- Closes the open end of a robot joint's round housing, over its circuit board. It comes off for service.
- Datum: the joint's axis, with height zero where the axis of the housing's side port crosses it.
- The housing's rim is 151 mm outside and 144 mm inside. Its face crosses the axis at 56 mm and rises by 17° toward the port.
- A soft seal lies on the rim, 2 mm thick when pressed.
- Three standoffs with M3 threads end at 70.1 mm, on a 58 mm radius, at 60°, 180° and 300° from the port.
- Wires inside arch up to 77 mm.
- It sees knocks by hand and damp wiping, to IP54.
- 80 a year.

Nothing but knocks loads this cover, yet its slanted rim and inner bosses would need an awkward mould. At 80 a year I sinter it in PA12 and paint it.

The wall is 2.5 mm. A 3 mm bead at the full 151 mm diameter presses on the seal, and the tapered drum stands slightly inside it. The crown is 87 mm up on the axis, which clears the wires.

Because the rim climbs toward the port, a level crown would sink into the bead there. I tilt the crown by 6°, which lifts that side by about 7.5 mm.

Three 11 mm bosses reach down to the standoffs, so these set the seal's squeeze and not the fitter's hand. Each screw head sits in a 7.6 mm well over a 3 mm floor, with room for a sealing washer.

The model, in build123d:

```python
"""Large cap."""

from math import radians, tan
from build123d import *

CLEAR = {3: 3.4, 4: 4.5, 5: 5.5, 6: 6.6, 8: 9, 10: 11}
SEAM = 1  # running gap between a housing and the next port
CAP_WALL = 2.5
CAP_TILT = 6
CAP_BEAD = 3
GASKET = 2
BAND = 1.5
POST_ANGLE = 60
PILOT = 1.5
BRAKE_STROKE = 2.5
BRAKE_GAP = 0.3
BRAKE_SLEEVE = 6
STAR_T = 2
CLUTCH_RING = 2
HEAD_T = 2.5
BOARD_T = 1.6
PLATE_T = 4
BOARD_POST = 12
PLATE_POST = 10


class Joint:
    """The sizes of one joint module. Z runs from the output to the cap, X out of the side port."""

    def __init__(self, **sizes):
        self.__dict__.update(sizes)
        self.r = self.barrel / 2
        self.neck = self.barrel - 3
        self.groove = self.neck - 2 * BAND
        self.shoulder = -self.out - SEAM
        self.spigot_end = self.shoulder - self.band + 1
        self.face = -self.out + 2.5  # of the circular spline
        self.seat = self.face + self.spline_t + self.ring_t + self.brim_t
        self.partition = self.seat + 1 + self.seal[2]
        self.floor = self.seat + self.thread + 5
        self.stack = self.partition + 2 + self.winding
        self.can = self.stack + self.stack_l + self.winding + 2
        self.can_r = self.stator / 2 + 4
        self.race = self.can - PILOT + self.bearing[2]  # top of the rear bearing
        self.clutch = self.race + CLUTCH_RING + self.disc_fitted  # where the two disc springs meet
        self.star = self.clutch + self.disc_fitted
        self.top = self.star - BRAKE_STROKE - BRAKE_GAP  # of the rear flange
        self.motor_ring = self.star + STAR_T + self.clip[1]
        self.board = self.top + BOARD_POST
        self.output_ring = self.board + BOARD_T + HEAD_T + 0.5
        self.plate = self.board + BOARD_T + PLATE_POST
        self.cap_seat = self.plate + PLATE_T + self.cap_post
        self.pin_r = self.star_r + BRAKE_SLEEVE / 2 + 0.5
        self.ring_r = self.star_r - 6


LARGE = Joint(name="Large", barrel=151, out=83, side=92, blend=14, band=14, spigot=136, pocket=112, seam_screws=12, screw=5, seam_l=12,
              rim=56, slant=17, crown=87, cap_round=12, cap_post=20,
              reducer=142, ring_pcd=132, spline=110, spline_pcd=100, teeth=82, spline_t=15, ring_t=23.5, brim_t=3.5, ring_l=35, output_l=30, thread=11, web=7,
              stator=98, stack_l=28, winding=6, air=74, rotor=51, bearing=(30, 42, 7), seal=(32, 45, 7), bore=22, tube=17, tube_body=20, tube_bore=14, steady=23, bundle=6.5,
              post_r=58, board_r=66, plug_r=50, motor_plug=(53, 30), torque=4, amps=16, star_r=32, star_hub=17, disc=(50, 25.4, 1.25), disc_fitted=2.15, clip=(25, 1.2, 23.9, 4.4))
UP = (Align.CENTER, Align.CENTER, Align.MIN)
DOWN = (Align.CENTER, Align.CENTER, Align.MAX)
FLIP = Rot(180, 0, 0)


def circle_of(pcd, count, z, start=0, down=False):
    """Places on a bolt circle; each one's Z points out of the face."""
    return [Rot(0, 0, start + 360 * k / count) * Pos(pcd / 2, 0, z) * (FLIP if down else Pos()) for k in range(count)]


def drill(places, d, depth):
    with Locations(*places):
        Cylinder(d / 2, depth, align=DOWN, mode=Mode.SUBTRACT)


def rim_plane(j, lift=0):
    """The slanted face on which the cap sits."""
    return Plane(Pos(0, 0, j.rim) * Rot(0, -j.slant, 0)).offset(lift)


def post_places(j, z):
    return circle_of(2 * j.post_r, 3, z, POST_ANGLE)


def cap_body(j, inset):
    """A tapered drum with a rounded, slightly domed crown, sheared so that it rises toward the port."""
    low, edge, top = j.rim - j.r * tan(radians(j.slant)), j.r - 4 - inset, j.crown - inset
    with BuildPart() as body:
        with BuildSketch(Plane.XZ) as section:
            with BuildLine():
                Polyline((0, top), (0, low), (inset + 0.6 - j.r, low), (-edge, top - j.r / 20))
                TangentArc((0, top), (-edge, top - j.r / 20), tangent=(-1, 0))
            make_face()
            fillet(section.vertices().sort_by_distance((-edge, top, 0))[0], j.cap_round - inset)
        revolve(axis=Axis.Z)
    return body.part.transform_geometry(Matrix([[1, 0, 0, 0], [0, 1, 0, 0], [tan(radians(CAP_TILT)), 0, 1, 0]]))


j = LARGE

with BuildPart() as room:
    add(cap_body(j, CAP_WALL))
    with Locations(*[p * Pos(8, 0, 0) for p in post_places(j, j.cap_seat)]):
        Box(16, 10, j.r, align=UP, mode=Mode.SUBTRACT)
    with Locations(*post_places(j, j.cap_seat)):
        Cylinder(5.5, j.r, align=UP, mode=Mode.SUBTRACT)
with BuildPart() as cap:
    Cylinder(j.r, j.barrel, align=UP)
    split(bisect_by=rim_plane(j, GASKET + CAP_BEAD), keep=Keep.BOTTOM)
    add(cap_body(j, 0))
    split(bisect_by=rim_plane(j, GASKET), keep=Keep.TOP)
    add(room.part, mode=Mode.SUBTRACT)
    drill(post_places(j, j.cap_seat + 3 + j.r), 7.6, j.r)
    drill(post_places(j, j.cap_seat + 3), CLEAR[3], 3)

result = cap.part
```
